- Turns the fumes of a laboratory furnace upwards, away from the wall behind the bench.
- Datum: the axis of the flue tube, where it leaves the flat rear cover.
- The tube is ceramic, 19.8 mm outside with a 15 mm bore, and ends 10 mm proud of the cover.
- The cover offers four holes for 3.5 mm tapping screws, 40 mm to each side of the axis, at 10 mm below and 110 mm above it.
- Air slots in the cover begin 78 mm to each side of the axis and must stay open.
- At most 60 mm may stand out behind the cover.
- The tube's end reaches about 250 °C; ashing fumes may be acid.
- Needed: 400 a year.

Hot and possibly acid fumes rule out paint, so I use bare 304 stainless, 1.5 mm thick, laser-cut and bent.

The shape is a hat section: a channel 60 mm wide with a 16 mm flat turned out along each side for the screws. It is 95 mm wide over all and leaves the air slots free. All four bends are parallel, so no corner needs welding.

It stands 35 mm off the cover. The tube's end then has 23.5 mm to the duct's wall. The ring-shaped gap there, π x 15 x 23.5 = 1100 mm², is six times the bore's area, so the turn doesn't choke the flue.

The channel runs from 30 mm below the axis to 130 mm above it. Both ends are open: fumes rise out of the top, and room air can enter below and mix with them.

The model, in CadQuery:

```python
"""Flue duct, in the furnace's coordinates: Z is up and Y points to the rear.

The brief's datum, the flue's axis at the cover's outer face, lies at (-35, 480, 390).
"""

import cadquery as cq

T, R = 1.5, 1.5  # thickness, inner bend radius
BEND = T + R
CLEAR = 4
DEPTH = 480
FLUE_AT = (-35, 45)  # the flue's axis: x, and height above the chamber's axis, which is at z = 345
DUCT_W, DUCT_D, DUCT_Z = 60, 35, (360, 520)
FLAT = 16  # screw flange, beyond its bend

x = FLUE_AT[0]
side = DUCT_W / 2  # outer face of a side wall, from the middle
root = side - T + BEND  # where the screw flange leaves its bend

# Half of the bent sheet, from the middle of the back out to the screw flange
duct = (
    cq.Workplane("XY", origin=(x, DEPTH, DUCT_Z[0]))
    .moveTo(0, DUCT_D)
    .lineTo(side - BEND, DUCT_D)
    .tangentArcPoint((side, DUCT_D - BEND), relative=False)
    .lineTo(side, BEND)
    .tangentArcPoint((root, T), relative=False)
    .lineTo(root + FLAT, T)
    .lineTo(root + FLAT, 0)
    .lineTo(root, 0)
    .tangentArcPoint((side - T, BEND), relative=False)
    .lineTo(side - T, DUCT_D - BEND)
    .tangentArcPoint((side - BEND, DUCT_D - T), relative=False)
    .lineTo(0, DUCT_D - T)
    .close()
    .extrude(DUCT_Z[1] - DUCT_Z[0])
    .mirror("YZ", (x, 0, 0), union=True)
)

# Screw holes
duct = (
    duct.copyWorkplane(cq.Workplane("XZ", origin=(x, DEPTH, sum(DUCT_Z) / 2)))
    .rarray(DUCT_W + 2 * 10, DUCT_Z[1] - DUCT_Z[0] - 2 * 20, 2, 2)
    .hole(CLEAR)
)

result = duct
```
